A gripper's finger, 6 x 20 mm with its corners bevelled by 0.5 mm, sticks out through a window in a fixed steel dust plate and travels 12.1 mm along it. We want a sliding shutter that moves with the finger and keeps the window covered from behind.

The window is 19.3 mm long and 21 mm wide; at each end of the travel the finger stops 0.6 mm from the window's end. Soft foam pushes the shutter forward against the plate. There is 2 mm between the plate and the ledge that the foam sits on, and the foam wants half of it.

Sideways there's a channel 26.6 mm wide. Outward, the room ends 29.6 mm from the finger's centre when closed. Inward, a second finger with its own shutter stands 35 mm away, centre to centre, when closed. The stops may give the finger 0.24 mm more travel at each end. It runs dry or lightly greased, among chips; 800 a year.

Rubbing on steel with little grease asks for a slippery plastic, and a flat plate with one window asks for no mould, so the wiper is laser-cut from 1 mm acetal sheet. That leaves the other 1 mm of the gap to the foam.

Its length follows from the travel. From the finger's centre to the window's far end is 3 + 12.1 + 0.6 = 15.7 mm, and I add 1.35 mm of lap, so the wiper is 34.1 mm long. The lap lasts even when the stops give. Closed, the two wipers stay 0.9 mm apart; open, this one ends about 0.5 mm short of its room.

At 26 mm wide it laps the window's sides by 2.5 mm and still has 0.3 mm of play on each side in the channel. The opening fits the finger's four sides with 0.1 mm: close enough to keep chips out, loose enough for the foam to push it flat. Its corners are bevelled by 0.5 mm like the finger's, which leaves a gap of 0.14 mm there. Square corners would each leave a hole that a 0.4 mm chip can pass.

The part in build123d (millimetres):

```python
"""Wiper."""

from math import atan2, degrees, radians, sin
from build123d import *

STROKE = 13
PIVOT_X = 16.5
ARM_L = 16.5
SWING = degrees(atan2(STROKE / 2, PIVOT_X))
JAW_STROKE = 2 * ARM_L * sin(radians(SWING))
FINGER_T = 6
FINGER_W = 20
LEAD_IN = 0.5  # the bevels of the finger's corners, which the opening follows
WINDOW_END_PLAY = 0.6
WIPER_LAP, WIPER_W, WIPER_T, WIPER_R, WIPER_PLAY = 1.35, 26, 1, 2.5, 0.1  # 1.1 of the lap is left when a stop has given
WIPER_L = FINGER_T + 2 * (JAW_STROKE + WINDOW_END_PLAY + WIPER_LAP)

with BuildSketch() as opening:
    Rectangle(FINGER_T + 2 * WIPER_PLAY, FINGER_W + 2 * WIPER_PLAY)
    chamfer(opening.vertices(), LEAD_IN)

with BuildPart() as wiper:
    with BuildSketch():
        RectangleRounded(WIPER_L, WIPER_W, WIPER_R)
        add(opening.sketch, mode=Mode.SUBTRACT)
    extrude(amount=WIPER_T)

result = wiper.part
```
